Four copper combs at 400 V need one insulating body that holds them, keeps at least 5 mm between them in air and over surfaces, is self-extinguishing, and can be hacksawed with the combs slid out lengthwise. Taking the lower edges of their 1.5 × 10.7 mm spines and the mid-plane as datum, two spines stand upright 2.85 mm each side and two stand 9.15 mm out, leaning 3.5° inward; 7.5 mm necks rise from them every 71.2 mm, straight to 13 mm high, and under each neck a barb 3 mm across, its top level with the spine's, stands 0.7 mm proud toward the mid-plane, to be caught against a 20 N pull. The copper set is 995 mm long and must end 5 mm inside a body at most 1019 mm long, 25 mm wide and reaching no higher than 19 mm; 60,000 are needed a year.

The combs must slide out after a saw cut, so the section has to be the same all along. That suits extrusion, in PC-ABS V0 for its self-extinguishing grade.

A floor and two walls, 1 mm thick, carry three partitions and three low ribs. Between them they form four grooves 1.7 mm wide, which give the 1.5 mm spines 0.2 mm of play.

Each partition ends in a head 4.2 mm wide. It lengthens the path between poles to more than 5 mm, and its lips, 11 mm above the floor, catch the barbs. The free heads stand 5.4 mm apart, so the inner mouths are 1.2 mm wide and grip the necks. The walls lean in at 5.5°, more than the outer spines, and press those necks against the heads. Sloping head flanks and chamfered rims lead the copper in.

A length of 1010 mm leaves 7.5 mm beyond the copper at each end. The hold at 20 N is to be tested.

The model, in build123d:

```python
"""Insulating profile. A channel with three floor ribs and three headed partitions, one section from end to end.

Z is measured from the underside of the floor, so the spines' lower edges stand at Z = 1; X = 0 is the mid-plane.
"""

from math import radians, tan
from build123d import *

MODULE = 17.8
POLES = 4
FORKS = 14  # on each comb, one at the top of each neck
SPAN = (POLES * FORKS - 1) * MODULE
STRIP = 1.5  # half-hard copper
SPINE_LEAN = 3.5  # the outer spines lie along the walls
END_TO_FORK = 15.5
LENGTH = SPAN + 2 * END_TO_FORK
WIDTH = 22.2
HEIGHT = 17
WALL = 1
WALL_LEAN = 5.5  # the walls keep the outer combs against the heads
RIM_W = 0.5
RIM_H = 1  # lead-in inside a wall's top
CORNER_R = 1.4
EDGE_R = 0.3
GROOVE_W = STRIP + 0.2  # takes a spine's lower edge
GROOVE_R = 0.2
RIB_W = 0.9
RIB_Z = 3.8
STEM_Z = 11.7
LIP_Z = 12  # a head's lips hook over the barbs here
MOUTH_Z = 12.5  # and bear on the necks up to here; above is the lead-in
HEAD_Z = 14.2
HEAD_W = 4.2
HEAD_TOP_W = 2.6
HEAD_PITCH = 5.4  # the inner necks spread the outer heads to SLOT_PITCH, and are gripped by them
HEAD_RETURN = 0.1  # a spread head is back by this much at the next neck
FLUTE_R = 1
FLUTE_DEPTH = 0.5
SLOT_PITCH = HEAD_W + STRIP  # as fitted, the heads space the combs
INNER_X = SLOT_PITCH / 2
OUTER_X = INNER_X + SLOT_PITCH - HEAD_RETURN
FORK_X = -INNER_X  # all forks stand over the second slot


def outer_x(z):
    """Middle of a leaning outer spine at height z."""
    return OUTER_X + (MOUTH_Z - z) * tan(radians(SPINE_LEAN))


def wall_x(z):
    """Outside of a wall at height z."""
    return WIDTH / 2 - z * tan(radians(WALL_LEAN))


def both_sides(side):
    """An outline from one half of it."""
    return [*side, *[(-x, *rest) for x, *rest in reversed(side)]]


to_stem, to_rib = (GROOVE_W + WALL) / 2, (GROOVE_W + RIB_W) / 2
partitions = [(-INNER_X - to_stem, -HEAD_PITCH), (INNER_X - to_stem, 0), (INNER_X + to_stem, HEAD_PITCH)]
rib_foot, rib_top = outer_x(WALL) - to_rib, outer_x(RIB_Z) - to_rib
ribs = [(-rib_foot, -rib_top), (FORK_X + to_rib, FORK_X + to_rib), (rib_foot, rib_top)]
inside = [(WALL, WALL), (WALL, HEIGHT - RIM_H), (RIM_W, HEIGHT)]

with BuildPart() as part:
    with BuildSketch(Plane.XZ) as section:
        Trapezoid(WIDTH, HEIGHT, 90 - WALL_LEAN, align=(Align.CENTER, Align.MIN))
        Polygon(both_sides([(wall_x(z) - thickness, z) for thickness, z in inside]), align=None, mode=Mode.SUBTRACT)
        for foot, top in ribs:
            Polygon((foot - RIB_W / 2, WALL), (foot + RIB_W / 2, WALL),
                    (top + RIB_W / 2, RIB_Z), (top - RIB_W / 2, RIB_Z), align=None)
        for foot, head in partitions:
            levels = [(foot, WALL, WALL), (foot, WALL, RIB_Z), (head, WALL, STEM_Z),
                      (head, HEAD_W, LIP_Z), (head, HEAD_W, MOUTH_Z), (head, HEAD_TOP_W, HEAD_Z)]
            Polygon(*[(x + w / 2, z) for x, w, z in levels],
                    *[(x - w / 2, z) for x, w, z in reversed(levels)], align=None)
        with Locations([(head, HEAD_Z - FLUTE_DEPTH + FLUTE_R) for _, head in partitions]):
            Circle(FLUTE_R, mode=Mode.SUBTRACT)
        fillet([v for v in section.vertices() if v.Y > 2 * WALL], EDGE_R)
        fillet(section.vertices().group_by(Axis.Y)[1], GROOVE_R)
        fillet(section.vertices().group_by(Axis.Y)[0], CORNER_R)
    extrude(amount=-LENGTH)

result = part.part
```
